A small wiper clears rain and dust from the flat, 72 mm round window of an outdoor inspection camera. This part is the piece that touches the glass. It is carried by a metal holder, 52 mm long and 4 mm wide, whose underside runs 1.9 mm above the glass and which rocks on a pin at its middle. The holder's centre swings 82° on an arm 45 mm long, and the blade points along the arm. A spring presses with 1 N in all, and the servo is rated at 0.15 N m. The part meets sun, frost and grit, and is replaced when worn. The robots need 100 a year, before spares.

With only 1 N spread over the holder's 52 mm, the edge has to be thin and soft to follow the glass. I use EPDM, which stands sun and frost, in a constant section that can be extruded as one long strip and cut off; a year's robots take little more than 5 m.

The lip tapers from 0.8 mm at its root to 0.3 mm at the tip over 1.4 mm, so it bends near the tip and trails behind the stroke in both directions. A back, 3 mm wide and 0.6 mm thick, gives a flat face to glue to the 4 mm holder.

The section is 2 mm high in a 1.9 mm gap, so the lip is pressed in by 0.1 mm. Even with friction of 1, wiping takes 1 N × 45 mm = 0.045 N m, under a third of the servo's rating.

The model, in build123d:

```python
"""Wiper blade."""

from build123d import *

WIPER_L = 52
WIPER_LIP = [(0.15, 0), (0.4, 1.4), (1.5, 1.4), (1.5, 2), (-1.5, 2), (-1.5, 1.4), (-0.4, 1.4), (-0.15, 0)]


def outline(corners):
    """A face through corners (x, y), each with a chamfer, or a radius if negative, as a third number."""
    with BuildSketch() as sketch:
        with BuildLine():
            Polyline(*[c[:2] for c in corners], close=True)
        make_face()
        for x, y, size in (c for c in corners if len(c) > 2):
            corner = sketch.vertices().sort_by_distance((x, y, 0))[0]
            chamfer(corner, size) if size > 0 else fillet(corner, -size)
    shape = sketch.sketch.face()
    return shape if shape.normal_at().Z > 0 else -shape


with BuildPart() as blade:
    extrude(Plane.YZ * outline(WIPER_LIP), WIPER_L / 2, both=True)

result = blade.part
```
